When a stack of board layers sticks on one locating pin, the lifting plate under it tries to tilt. Two upright rails stop that, and this part holds the rails. Heights are from the floor, y from the centre line, all in mm.

- Side plates: 740 apart. An M6 screw comes through each at heights 790 and 845.
- Rails: size 15, 140 long, upright at y ±80 from height 750 to 890, on the front face. M4 screws at heights 760, 820 and 880.
- The lifting plate's underside rests at height 869, directly over this part. Its middle section reaches to y ±60; beyond that there is open space.
- One cable from the arm, 4 across, runs through at y −275, height 802.
- Behind it, a cylinder stands 40 from the rails' mounting face. The folded tie that carries the cylinder comes nearer, to 18 from that face, between heights 751 and 796.
- Load: that cylinder lifts the plate with 480 N, and the stack may stick up to 370 in front of or behind the cylinder's axis.
- One a machine, 20 a year.

This is a flat beam across the arm, routed from 15 mm 6061 tooling plate so that both rails share one flat face. It is 740 mm long and fits between the side plates, with two M6 threads in each end, 17 mm deep.

The beam's top is at height 865, which leaves 4 mm under the resting plate. But the rails reach 890. So two ears, 30 mm wide, rise behind them at y 65 to 95. They pass the plate's middle section with 5 mm to spare, and back each rail over its full length.

A stuck stack twists the beam with 480 x 370 = 178,000 Nmm, half to each end. At the weakest place, beside the cable hole, 85 mm of height is left, and the shear stress is about 89,000 x 3.8 / (85 x 15²) = 18 MPa.

The cable hole is 30 mm across. The cable runs over both its edges and a sharp one can chafe it, so front and rear each have a 0.5 mm chamfer. The beam is anodised black.

The part in CadQuery (millimetres):

```python
"""Extractor beam. Seen from the front: x is the brief's y with its sign reversed, y is the height from the floor, and the rails' mounting face is z = 0.
REAR and FRONT point along x here, to the beam's two ends. It spans the side plates; its two rails take the tilt when a stack sticks on one pin."""

import cadquery as cq

COARSE = {3: 0.5, 4: 0.7, 5: 0.8, 6: 1, 8: 1.25, 10: 1.5, 16: 2}
SHIM = 5
LEAD_IN = 0.5


def pm(*sizes, about=0):
    """Each size to either side of a centre."""
    return tuple(about + side * size for size in sizes for side in (-1, 1))


TUBE = 60
POST_Y = 435
SIDE_PLATE = 15
SPACER = 15
SIDE_OUT = POST_Y - TUBE / 2 - SHIM - SPACER
SIDE_IN = SIDE_OUT - SIDE_PLATE
RAIL = 15
GUIDE = 15
GUIDE_Z = (750, 865)
GUIDE_END_SCREW_Z = (790, 845)
GUIDE_WINDOW = (30, 275, 802)
GUIDE_RAIL_Y = 80
GUIDE_RAIL = 140
GUIDE_RAIL_HOLES = (10, 70, 130)


def blind_taps(plane, places, m, depth):
    """Tapped to depth and drilled four pitches further."""
    drill = round(m - COARSE[m] + 0.01, 1)
    taps = cq.Workplane(plane).pushPoints(places).circle(m / 2).extrude(-depth)
    drills = cq.Workplane(plane).pushPoints(places).circle(drill / 2).extrude(-(depth + 4 * COARSE[m]))
    return taps.union(drills)


low, high = GUIDE_Z
ear, top = pm(RAIL, about=GUIDE_RAIL_Y), low + GUIDE_RAIL
half = [(SIDE_IN, low), (SIDE_IN, high), (ear[1], high), (ear[1], top), (ear[0], top), (ear[0], high)]
rail_holes = [(x, low + y) for x in pm(GUIDE_RAIL_Y) for y in GUIDE_RAIL_HOLES]

beam = (
    cq.Workplane("XY")
    .polyline(half + [(-x, y) for x, y in half[::-1]])
    .close()
    .extrude(-GUIDE)
    .edges("|Z and (not (<X or >X))")
    .fillet(6)
)
beam = beam.cut(cq.Workplane("XY").pushPoints(rail_holes).circle(4 / 2).extrude(-GUIDE))

# the window is chamfered on both faces: the cable runs over both edges
beam = beam.cut(cq.Workplane("XY").center(*GUIDE_WINDOW[1:]).circle(GUIDE_WINDOW[0] / 2).extrude(-GUIDE))
beam = beam.edges("%CIRCLE").edges(cq.selectors.RadiusNthSelector(-1)).chamfer(LEAD_IN)

end = cq.Plane(origin=(SIDE_IN, 0, -GUIDE / 2), xDir=(0, 1, 0), normal=(1, 0, 0))
end_taps = blind_taps(end, [(y, 0) for y in GUIDE_END_SCREW_Z], 6, 17)
beam = beam.cut(end_taps).cut(end_taps.mirror("YZ"))

result = beam
```
